- The top half of a folding propeller's hub on a toy drone. It keeps two blades on their posts and shuts in the clip at the shaft's end.
- Datum: the plane of the post tops, on the shaft's axis.
- Posts: nylon, 2.8 mm across, 1.9 mm high, 6.5 mm either side of the axis, each with a 1 mm pilot hole. The lower half is an oblong of 20.4 x 7.2 mm.
- Blade roots lie 0.1 mm below the datum and must stay free.
- Shaft end: 1.5 mm thick, up to 1.5 mm height. A spring clip, 3 mm across, lies between 0.05 and 0.35 mm and must not come off in a crash.
- With the arms folded, the drone's body is about 5 mm above the datum.
- Each blade lifts up to 0.22 N and weighs about 0.4 g, with its centre of mass 26 mm from the axis; 8,750 rpm.
- Users replace blades themselves. 1,200,000 a year.

The blades' lift is tiny. The spin pulls far harder: 0.0004 kg x 0.026 m x (916 rad/s)² is about 9 N outward on each blade. The posts take that without the plate: at half their height it bends their feet with about 4 MPa, which is little for nylon. So this plate mainly has to be light, look finished and come off with a screwdriver. ABS is stiff enough and cheap.

It repeats the lower half's oblong of 20.4 x 7.2 mm, so no edge sticks out, and is 1.9 mm high, which stays under the folded body. The plate rests on the posts and not on the blades. Two 1.5 mm holes take 1.2 mm screws into the posts.

A solid block of this height would sink and add mass at the rotor. Pockets 0.8 mm deep leave a 1.1 mm floor, a 0.9 mm rim and ribs between. The screw heads sit on that floor.

Underneath, a recess of 3.4 mm and 0.5 mm depth closes over the clip. The clip has 0.2 mm to the side and 0.15 mm above, too little to leave its groove. The shaft's end stands in a 2 mm hole and stays 0.4 mm below the top. The upper edge is rounded by 0.6 mm.

The model, in build123d:

```python
"""Hub plate. The datum, the plane of the post tops, lies at z = 18.3."""

from build123d import *

RIB = 1.1  # floor under the pockets
SMALL_CLEAR = 1.5
SMALL_WELL = 2.5
TOWER_Z = 5.5
BUSH_L = 8.5
BUSH_FLANGE = (4.2, 0.5)
END_FLOAT = (0.02, 0.04)  # under and over the bush
JOURNAL = (TOWER_Z - BUSH_FLANGE[1] - END_FLOAT[0], TOWER_Z + BUSH_L + END_FLOAT[1])
CLIP_D = 3
CLIP_T = 0.3
CLIP_Z = 18.35
HUB_L = 20.4
HUB_W = 7.2
PIVOT_X = 6.5
HUB_Z = (JOURNAL[1], 15.2, 16.4, 18.3, 20.2)  # boss, lower plate from and to, top plate from and to
BASE = (Align.CENTER, Align.CENTER, Align.MIN)

low, top = HUB_Z[3:]
with BuildPart() as part:
    with BuildSketch(Plane.XY.offset(low)):
        SlotOverall(HUB_L, HUB_W)
    extrude(amount=top - low)
    fillet(part.faces().sort_by(Axis.Z)[-1].edges(), 0.6)
    # pockets between the rim, the middle ring and the ribs
    with BuildSketch(Plane.XY.offset(top)):
        SlotOverall(HUB_L - 1.8, HUB_W - 1.8)
        Circle(1.9, mode=Mode.SUBTRACT)
        Rectangle(2 * PIVOT_X - SMALL_WELL, 0.9, mode=Mode.SUBTRACT)
        with GridLocations(2 * PIVOT_X - SMALL_WELL - 0.9, 0, 2, 1):
            Rectangle(0.9, HUB_W, mode=Mode.SUBTRACT)
        Rectangle(1.2, HUB_W, mode=Mode.SUBTRACT)
    extrude(amount=low + RIB - top, mode=Mode.SUBTRACT)
    Cylinder(1, top, align=BASE, mode=Mode.SUBTRACT)
    Cylinder(CLIP_D / 2 + 0.2, CLIP_Z + CLIP_T + 0.15, align=BASE, mode=Mode.SUBTRACT)  # shuts the clip in
    with GridLocations(2 * PIVOT_X, 0, 2, 1):
        Cylinder(SMALL_CLEAR / 2, top, align=BASE, mode=Mode.SUBTRACT)

result = part.part
```
